- Holds paper filter and grounds under a brewer's spray head; staff slide it in and out by hand.
- Datum: spray axis, z 0 on top of the two rails.
- Rails: inner edges 173 mm apart, between walls 192.4 mm apart. Ceiling at z 11.2; parts of the spray head hang to z 10.8 near the axis.
- Stop: a vertical face 86.5 mm behind the axis.
- Decanter: mouth at least 58 mm wide, its top 152 mm below the rails, its axis 8 mm in front of the spray axis.
- Hot water arrives at about 10 mL/s, 90 to 96 °C, 1.9 L a batch.
- Full weight 20 N.
- Coffee must drain freely from under the filter.
- Daily washing. 4,000 a year.

The part is one polypropylene moulding, which stands near-boiling coffee and daily washing. The cup's walls are 2 mm with draft.

The cup is 169 mm across at the top, 2 mm clear of each rail, and 95 mm deep at the side. Its floor falls to a 6 mm drain, which passes about 11 mL/s under 20 mm of coffee. Eight ribs 2.8 mm high hold the paper off the floor so that coffee reaches the drain.

The rim is 188 mm wide and overlaps each rail by 7.5 mm. Its rear is raised 5 mm with a ramp between, so the chamber can arrive a little low and still climb onto the rails. It then rests on the front part of the rim, which reaches both sides of the cup's centre. The rear edge meets the stop with the cup under the spray.

The handle hangs in front, 28 mm wide, with 18 to 47 mm behind it for fingers. It is cored from below to keep its walls thin.

CAD program (FreeCAD, mm):

```python
"""Brew chamber."""

import math
import FreeCAD as App
import Part
from FreeCAD import Vector

WIDTH = 215
WALL = 2
CUP_R = 84.5
CUP_FOOT_R = 73
CUP_H = 95
COLLAR_H = 9.7
RIM_X, RIM_Y, RIM_T, DRAIN_D = 94, 86.5, 2.5, 6
RIM_RISE = 5  # the rim's rear is a ramp, which leads it onto the rails
RIM = [(-RIM_Y, 0), (22, 0), (42, RIM_RISE), (RIM_Y, RIM_RISE)]
GRIP_TOP, GRIP_TIP, GRIP_W = (-110, COLLAR_H), (-131, -98), 28


def polygon(points):
    return Part.makePolygon(points + points[:1])


def prism(points, reach):
    """A (y, z) profile that reaches equally far to both sides of x = 0."""
    face = Part.Face(polygon([Vector(-reach, y, z) for y, z in points]))
    return face.extrude(Vector(2 * reach, 0, 0))


def turned(points):
    """An (r, z) profile turned about Z, with its seam on the grip's side."""
    face = Part.Face(polygon([Vector(0, -r, z) for r, z in points]))
    return face.revolve(Vector(0, 0, 0), Vector(0, 0, 1), 360)


def drafted(points, z, depth, taper):
    """A drafted block that hangs down from z; a positive taper narrows it."""
    top = polygon([Vector(x, y, z) for x, y in points])
    foot = top.makeOffset2D(-depth * math.tan(math.radians(taper)), 2).Wires[0]
    return Part.makeLoft([top, foot.translated(Vector(0, 0, -depth))], True, True)


def near(shape, x, y, z):
    return min(shape.Edges, key=lambda e: e.CenterOfMass.distanceToPoint(Vector(x, y, z)))


(top_y, top_z), (tip_y, tip_z), w = GRIP_TOP, GRIP_TIP, GRIP_W / 2
grip = prism([(-CUP_R + 3.5, top_z), (top_y, top_z), (tip_y, tip_z), (tip_y + 11, tip_z + 1), (top_y + 10, -19), (-CUP_R + 6, -19)], w)
grip = grip.makeFillet(5, [near(grip, 0, tip_y + 11, tip_z + 1)])
grip = grip.makeFillet(10, [near(grip, 0, top_y + 10, -19)])
grip = grip.common(drafted(
    [(w, -70), (-w, -70), (-w, top_y), (4 - w, tip_y - 2), (w - 4, tip_y - 2), (w, top_y)],
    top_z, top_z - tip_z + 1, 0.6,
))

# the handle is cored from below
hollow = prism(
    [(-CUP_R - 0.3, top_z - 2.5), (top_y + 2.1, top_z - 2.5), (tip_y + 2.3, tip_z - 1), (-70, tip_z - 1), (-70, -1), (-CUP_R - 0.1, -1)], w
).common(drafted(
    [(w - 2.8, -70), (2.8 - w, -70), (2.8 - w, top_y), (8.2 - w, tip_y - 2), (w - 8.2, tip_y - 2), (w - 2.8, top_y)],
    top_z, top_z - tip_z + 2, -0.6,
))

rim = Part.Face(polygon([Vector(x, y, 0) for x, y in [
    (RIM_X, 38), (36, RIM_Y), (-36, RIM_Y), (-RIM_X, 38),
    (-RIM_X, -38), (-36, -RIM_Y), (36, -RIM_Y), (RIM_X, -38),
]])).extrude(Vector(0, 0, COLLAR_H))
rim = rim.makeFillet(6, [e for e in rim.Edges if e.BoundBox.ZLength > 1])
rim = rim.common(prism(RIM + [(y, z + RIM_T) for y, z in RIM[::-1]], WIDTH))

# the cup's wall and floor, WALL thick, meet at the inner corner
drain, foot, brim = Vector(DRAIN_D / 2, -CUP_H - 3, 0), Vector(CUP_FOOT_R, -CUP_H, 0), Vector(CUP_R, 0, 0)
a, b = (foot - drain).normalize(), (brim - foot).normalize()
corner = foot + Vector(-a.y - b.y, a.x + b.x, 0) * (WALL / (1 + a.dot(b)))

cup = turned([
    (0, drain.y), (drain.x, drain.y), (foot.x, foot.y), (CUP_R, 0),
    (CUP_R, RIM_RISE + 1), (CUP_R - 0.15, COLLAR_H), (0, COLLAR_H),
])
cup = cup.makeFillet(6 + WALL, [near(cup, 0, 0, foot.y)])
inside = turned([
    (0, -CUP_H - 4), (DRAIN_D / 2, -CUP_H - 4), (DRAIN_D / 2, drain.y + WALL * a.x), (corner.x, corner.y),
    (CUP_R - WALL, 0), (CUP_R - WALL + 0.2, COLLAR_H), (0, COLLAR_H),
])
inside = inside.makeFillet(6, [near(inside, 0, 0, corner.y)])

chamber = grip.fuse(rim).cut(hollow).fuse(cup).removeSplitter().cut(inside)

# ribs keep the filter off the floor
rib = prism([(8, -CUP_H - 1.8), (58, 0.3 - CUP_H), (57, 4.1 - CUP_H), (9, 2.1 - CUP_H)], 0.7)
ribs = [rib.rotated(Vector(0, 0, 0), Vector(0, 0, 1), 45 * k) for k in range(8)]
chamber = chamber.multiFuse(ribs).removeSplitter()

result = chamber
Part.show(result)
```
